This is the floor of a small racing quadcopter; we need 2,000 a year. Measure from the frame's centre, x to the nose.

Four arm roots lie on its upper face. M3 screws with 5.7 mm heads clamp them from below at (±23.2, ±17.5) and (±15.25, ±15.25). M2 screws with 3.8 mm heads, at (±10, ±10), hold the circuit boards higher up and must be reached through this part. Two upright camera plates, 1.5 mm thick, stand on it at y = ±10.45, each with a tab 5.4 mm long and 1.4 mm deep centred on x = 28.5.

A battery is strapped underneath, with the strap round the middle. A 50 N hand on an arm's tip brings 3,070 N mm to the outer screw, shared with a metal plate above the arms. Keep it light and cheap.

This plate has to be light and cheap. Phenolic laminate is both, at about half of aluminium's density. It is 1.5 mm thick, drilled and routed from sheet in one set-up.

The metal plate above takes the larger share of the arm's moment. I estimate 40 to 50 MPa here, against 100 MPa for a short load but only about 50 MPa for a lasting one, so this needs a test.

The outline swells round each pair of M3 holes and narrows to 31 mm at the middle for the strap. The board screws and their key pass through 4.4 mm holes. The nose runs on to about x = 43, past the camera tabs. Their slots are 0.1 mm longer and 0.15 mm wider than the tabs, with relieved corners and a 0.3 mm lead-in on top. A 9 mm hole in the centre saves weight; two slanted slots pierce the nose.

The part in FreeCAD (millimetres):

```python
"""Bottom plate."""

import math

import FreeCAD as App
import Part
from FreeCAD import Vector

PLATE_T = 1.5
M3_HOLE = 3.2
LEAD_IN = 0.3  # on the upper edges of the tab slots
POST_X, POST_Y = 23.2, 17.5
NUT_PITCH = 30.5
BOARD_PITCH = 20  # 20 x 20 M2 flight controller standard
WAIST_Y = 15.5
FLANK = [(5.6, WAIST_Y, 30), (11.8, 17.4, 3), (14.2, 19.8, 4)]
LUG = [(17.6, 19.9, 5), (POST_X, 21.6, 5)]
LUG_TIP = (29.7, 18, 0.7)
BOARD_HEAD_ROOM = 4.4  # holes for the 3.8 head of an M2 board screw
CORE_D = 9  # lightening hole in the bottom plate
CAMERA_GAP = 19.4  # 19 mm micro camera standard; its two M2 pivot screws draw the plates in on it and hold its tilt
CAMERA_Y = (CAMERA_GAP + PLATE_T) / 2
FOOT_TAB = (28.5, 5.4)  # middle and length; long enough for its slot's flanks to keep the camera plate from swivelling
TAB_END_PLAY, TAB_SIDE_PLAY = 0.1, 0.15  # the side play takes a sheet 0.1 over size in a slot 0.05 under
SLOT_RELIEF = 0.6
NOSE = [(45.6, 0, 9.5), (35.6, 12.2, 8), (26.2, 14.6, 1.3)]
TAIL = [(-28.6, 18.6, 1), (-30.7, 14.8, 0.7), (-21, 8.5, 10)]
NOSE_SLOT_AT, NOSE_SLOT, NOSE_SLOT_ANGLE = (35.4, 3.8), (9, 1.8), -28


def flip_x(corners):
    """The corners that carry an outline on beyond the Y axis."""
    return [(-x, y, r) for x, y, r in reversed(corners) if x]


def flip_y(corners):
    """The corners that carry an outline on beyond the X axis."""
    return [(x, -y, r) for x, y, r in reversed(corners) if y]


def both_sides(half):
    return half + flip_y(half)


def line(a, b):
    return Part.LineSegment(a, b).toShape()


def arc(a, b, c):
    return Part.Arc(a, b, c).toShape()


def rounded(corners):
    points = [Vector(x, y, 0) for x, y, r in corners]
    arcs = []
    for i, p in enumerate(points):
        r = corners[i][2]
        u = (points[i - 1] - p).normalize()
        v = (points[(i + 1) % len(points)] - p).normalize()
        half = u.getAngle(v) / 2
        reach = r / math.tan(half)
        middle = p + (u + v).normalize() * (r / math.sin(half) - r)
        arcs.append((p + u * reach, middle, p + v * reach))
    edges = []
    for i, (start, middle, end) in enumerate(arcs):
        edges.append(arc(start, middle, end))
        edges.append(line(end, arcs[(i + 1) % len(arcs)][0]))
    return Part.Face(Part.Wire(edges))


def nose_slot(length, width):
    r = width / 2
    x = length / 2 - r
    return Part.Face(Part.Wire([
        line(Vector(-x, -r, 0), Vector(x, -r, 0)),
        arc(Vector(x, -r, 0), Vector(x + r, 0, 0), Vector(x, r, 0)),
        line(Vector(x, r, 0), Vector(-x, r, 0)),
        arc(Vector(-x, r, 0), Vector(-x - r, 0, 0), Vector(-x, -r, 0)),
    ]))


def tab_slots(x, tab_length):
    """The two slots for the camera plates' lower tabs, with relieved corners."""
    length, width = tab_length + TAB_END_PLAY, PLATE_T + TAB_SIDE_PLAY
    a, b, r = length / 2, width / 2, SLOT_RELIEF
    slot = Part.Face(Part.Wire([
        line(Vector(a, -b, 0), Vector(a, b, 0)),
        arc(Vector(a, b, 0), Vector(a - r, b + r, 0), Vector(a - 2 * r, b, 0)),
        line(Vector(a - 2 * r, b, 0), Vector(-a + 2 * r, b, 0)),
        arc(Vector(-a + 2 * r, b, 0), Vector(-a + r, b + r, 0), Vector(-a, b, 0)),
        line(Vector(-a, b, 0), Vector(-a, -b, 0)),
        arc(Vector(-a, -b, 0), Vector(-a + r, -b - r, 0), Vector(-a + 2 * r, -b, 0)),
        line(Vector(-a + 2 * r, -b, 0), Vector(a - 2 * r, -b, 0)),
        arc(Vector(a - 2 * r, -b, 0), Vector(a - r, -b - r, 0), Vector(a, -b, 0)),
    ]))
    return [slot.translated(Vector(x, y, 0)) for y in (CAMERA_Y, -CAMERA_Y)]


def four_holes(x_pitch, y_pitch, diameter):
    return [
        Part.makeCylinder(diameter / 2, PLATE_T, Vector(sx * x_pitch / 2, sy * y_pitch / 2, 0))
        for sx in (1, -1)
        for sy in (1, -1)
    ]


up = Vector(0, 0, PLATE_T)
plate = rounded(both_sides([*NOSE, LUG_TIP, *reversed(flip_x(FLANK + LUG) + FLANK + LUG), *TAIL])).extrude(up)

cuts = []
for side in (1, -1):
    slot = nose_slot(*NOSE_SLOT)
    slot.rotate(Vector(0, 0, 0), Vector(0, 0, 1), side * NOSE_SLOT_ANGLE)
    slot.translate(Vector(NOSE_SLOT_AT[0], side * NOSE_SLOT_AT[1], 0))
    cuts.append(slot.extrude(up))
cuts += four_holes(2 * POST_X, 2 * POST_Y, M3_HOLE)
cuts += four_holes(NUT_PITCH, NUT_PITCH, M3_HOLE)
cuts += four_holes(BOARD_PITCH, BOARD_PITCH, BOARD_HEAD_ROOM)  # the board screws and their key pass here
cuts.append(Part.makeCylinder(CORE_D / 2, PLATE_T))
cuts += [slot.extrude(up) for slot in tab_slots(*FOOT_TAB)]
plate = plate.cut(cuts)

# upper edges of the tab slots
slot_edges = [
    e for e in plate.Edges
    if e.CenterOfMass.z > PLATE_T - 0.01
    and abs(e.CenterOfMass.x - FOOT_TAB[0]) < FOOT_TAB[1] / 2 + TAB_END_PLAY
    and abs(abs(e.CenterOfMass.y) - CAMERA_Y) < PLATE_T
]
plate = plate.makeChamfer(LEAD_IN, slot_edges)

result = plate
Part.show(result)
```
